Two of these run from front to back at the bottom of a washing robot and carry it on its feet, so we need 40 a year. Lengths are in mm from the front end.

Two cross members, 30 wide, are welded on top, centred at 15 and 315. An upright 30 wide is welded in front of the front end. Underneath, threaded pads for M12 levelling feet are welded on at 25 and 405. Their studs can stand 15 mm or more above the underside, and must be free to turn. The rail may end anywhere up to 450.

The machine weighs 100 kg and carries another 15. On an uneven floor it can stand on two feet, about 600 N each. The floor is often wet, and cleaned with disinfectant.

The rear foot stands 90 mm behind the second cross member, and that overhang is the load case: 600 N × 90 mm = 54 N m. A square tube of 30 × 30 × 3 mm has a section modulus of 2,660 mm³, so it sees 20 MPa. A thinner wall would carry that too, but 3 mm is easy to weld without burning through, and takes the feet's pads well.

Stainless 304 needs no paint on a wet floor, inside the tube or out. The piece is sawn to 430 mm, which covers the rear pad and leaves 25 mm behind the foot's centre.

A 14 mm hole over each pad lets the M12 stud rise into the tube. It goes through the lower wall only, so the top stays closed to water and keeps its full section.

CAD program (build123d, mm):

```python
"""Rail. z runs back from the middle of its front end, and y points down."""

import math
from build123d import *

Y = Vector(0, 1, 0)
CUT = Mode.SUBTRACT
ON_END = (Align.CENTER, Align.CENTER, Align.MIN)


def sin(degrees):
    return math.sin(math.radians(degrees))


def tan(degrees):
    return math.tan(math.radians(degrees))


def facing(at, way, across=None):
    """The place at `at` whose z points along `way`."""
    return Plane(origin=at, x_dir=across, z_dir=way).location


def rod(at, way, d, length, mode=Mode.ADD):
    with Locations(facing(at, way)):
        Cylinder(d / 2, length, align=ON_END, mode=mode)


def bore(at, way, d, depth):
    rod(at, way, d, depth, CUT)


def outline(corners):
    """A face through corners (x, y) or (x, y, radius)."""
    edges, count, ends = [], len(corners), []
    for k, corner in enumerate(corners):
        at, radius = Vector(*corner[:2]), corner[2] if len(corner) > 2 else 0
        back, on = ((Vector(*corners[(k + step) % count][:2]) - at).normalized() for step in (-1, 1))
        half = back.get_angle(on) / 2
        leg = radius / tan(half)
        ends.append((at + back * leg, at + (back + on).normalized() * (radius / sin(half) - radius), at + on * leg) if radius else (at, None, at))
    for k, (start, crown, end) in enumerate(ends):
        if crown is not None:
            edges.append(Edge.make_three_point_arc(start, crown, end))
        if (ends[(k + 1) % count][0] - end).length > 1e-6:
            edges.append(Edge.make_line(end, ends[(k + 1) % count][0]))
    face = Face(Wire(edges))
    return face if face.normal_at().Z > 0 else -face


def box_outline(xs, ys, r):
    return [(xs[0], ys[0], r), (xs[1], ys[0], r), (xs[1], ys[1], r), (xs[0], ys[1], r)]


def slab(corners, plane, start, end, mode=Mode.ADD):
    """An outline on a plane, extruded from `start` to `end` along the plane's normal."""
    extrude(plane.offset(start) * (outline(corners) if isinstance(corners, list) else corners), end - start, dir=plane.z_dir, mode=mode)


def only(part):
    return part.part.solid()


seam_z = 540
side_plate_x = 257
front_screw_zs = (90, 260, 400)
tube, tube_wall = 30, 3
rail_z = 35
rail_length = 430
foot_ys = (25, 405)
post_length = seam_z + tube - rail_z


def tube_along_z(length):
    slab(box_outline((-tube / 2, tube / 2), (-tube / 2, tube / 2), tube_wall + 1), Plane.XY, 0, length)
    slab(box_outline(*[(tube_wall - tube / 2, tube / 2 - tube_wall)] * 2, 1), Plane.XY, 0, length, CUT)


def tube_holes(kind):
    """Where along the tube, and how large."""
    return {"rail": [(z, 14) for z in foot_ys], "cross": [], "post": [(z - rail_z, 3) for z in front_screw_zs]}[kind]


tube_lengths = {"rail": rail_length, "cross": 2 * side_plate_x, "post": post_length}
kind = "rail"

with BuildPart() as piece:
    tube_along_z(tube_lengths[kind])
    for z, d in tube_holes(kind):
        bore((0, 0, z), Y, d, tube)

result = only(piece)
```
